In a scissor lift, a hydraulic cylinder pushes on a pair of arms. A removable pin joins them.

- Datum: the middle of the pair. The cylinder's eye is 95 mm wide and centred, with a bushed 30 mm bore.
- The arms are 15 mm thick, with inner faces 48 mm either side of the middle and holes of 30.15 mm.
- When the lift is down, a second pair of arms passes the pin's ends, with inner faces 70 mm either side of the middle.
- The pin must stay in place sideways and come out without cutting or pressing.
- The cylinder can push with 80 kN at its pressure limit. It swings by about 80 degrees on the pin at every full stroke.
- Wood dust; no regular greasing.
- 450 a year.

Bending decides the steel, not shear. Each arm takes 40 kN, which shears the 703 mm² section at 57 MPa. But if the wide eye presses evenly, the moment at the middle is 40 kN x 31.75 mm = 1270 N m. On this diameter that is about 480 MPa. Plain carbon steel would bend for good, so I take quenched and tempered 42CrMo4, which yields near 750 MPa at this size.

The pin's finished diameter is 29.92 mm, for 0.08 mm of play in the eye. It is turned 0.3 mm larger, induction-hardened and then ground to size, because the eye swings on it in dust.

Two circlips hold it. Their grooves, 28.6 mm in diameter and 1.6 wide, begin 63.5 mm from the middle, 0.5 mm outside each arm. Beyond them 2.9 mm of pin supports the grooves, with 1 mm chamfers for fitting. The length is 136 mm, so each end stops 2 mm short of the second pair of arms. The pin can float by 0.6 mm and still clears them.

The model, in CadQuery:

```python
"""Ram pin."""

import cadquery as cq

ARM_T = 15
INNER_Y = 48  # inside faces from the middle: this pin's arms
PIN_D = 30
PIN_PLAY = 0.08
CLIP_D = 28.6
PIN_END = 4.5
CLIP_GROOVE = 1.6
END_PLAY = 0.5
RAM_PIN = INNER_Y + ARM_T + END_PLAY  # half length, to the circlips


def turned(profile):
    """Revolves (diameter, z) points about Z."""
    points = [(d / 2, z) for d, z in profile]
    return cq.Workplane("XZ").polyline(points).close().revolve(360, (0, 0), (0, 1))


def pin_profile(half):
    """Half of a lift pin, from its middle to one end, with the circlip's groove beyond the given half length."""
    d, groove, end = PIN_D - PIN_PLAY, half + CLIP_GROOVE, half + PIN_END
    return [(d, half), (CLIP_D, half), (CLIP_D, groove), (d, groove), (d, end - 1), (d - 2, end), (0, end)]


def lift_pin(half):
    return turned([(d, -z) for d, z in pin_profile(half)[::-1]] + pin_profile(half))


result = lift_pin(RAM_PIN)
```
